- Top longitudinal member of a tracked robot's side frame. It carries the hull's cross members and guides the front idler's sliding carriage.
- Datum: rear end, top face, centreline.
- Below: two posts, 120 long and 60 wide, at 0 to 120 and 534 to 654 mm.
- Inner side: two cross members, 60 wide and 40 high, centred at 55 and 520 mm, tops flush.
- Outer side: a 12 mm thick lug at 450 to 462 mm takes the tensioning stud, 52 mm from the centreline.
- The carriage is a channel 61 mm wide inside that slides on the top face. Two M10 bolts clamp it at 570 and 640 mm, into a loose nut bar of 90 x 48 x 10 mm below that face. An M5 screw at 605 mm holds the bar up when the bolts are out.
- Load: 2,000 N of track pull along the rail.
- Outdoors, in mud. 60 a year.

The rail has to be a smooth slide outside and a pocket for the nut bar inside, so I use rectangular tube, 60 x 40 x 2 in S235, lying flat. It is sawn to 654 mm, flush with the posts.

The carriage then has 0.5 mm of play on each side. The tube is 56 mm wide inside, which leaves the 48 mm bar 4 mm each side, too little for it to turn while the bolts are tightened. The bolts pinch only the top wall between carriage and bar, so they can't crush the tube.

Both cross members land over or nearly over a post, so the rail hardly bends. The stud passes the track's pull on to one side, and 2,000 N x 52 mm = 104 N m bends the tube sideways to 17 MPa. Three holes go through the top wall only: two of 11 mm for the clamp bolts and one of 5.5 mm for the keeper screw.

CAD program (build123d, mm):

```python
"""Upper rail. The origin lies at its rear end, in the middle of the section, 20 mm below the top face.

ROLLER_X, RAIL_X, CLAMP_XS and KEEPER_X count from the axis of the track's sprocket, 130 mm behind that end.
"""

from build123d import *

M5_CLEAR = 5.5
ROLLER_X, ROLLER_STEP = 142, 315
AXLE_D = 24
TUBE_W, TUBE_H, TUBE_T = 60, 40, 2
RAIL_X = ROLLER_X - AXLE_D / 2
RAIL_L = 2 * ROLLER_STEP + AXLE_D
CLAMP_XS, CLAMP_HOLE = (700, 770), 11
KEEPER_X = sum(CLAMP_XS) / 2  # an M5 screw holds the nut bar up while the clamp bolts are out


def box_section(w, h, wall):
    with BuildSketch() as section:
        RectangleRounded(w, h, 2 * wall)
        RectangleRounded(w - 2 * wall, h - 2 * wall, wall, mode=Mode.SUBTRACT)
    return section.sketch


with BuildPart() as rail:
    extrude(Plane.YZ * box_section(TUBE_W, TUBE_H, TUBE_T), RAIL_L)
    with Locations(*[(x - RAIL_X, 0, TUBE_H / 2) for x in CLAMP_XS]):
        Hole(CLAMP_HOLE / 2, 2 * TUBE_T)
    with Locations((KEEPER_X - RAIL_X, 0, TUBE_H / 2)):
        Hole(M5_CLEAR / 2, 2 * TUBE_T)

result = rail.part
```
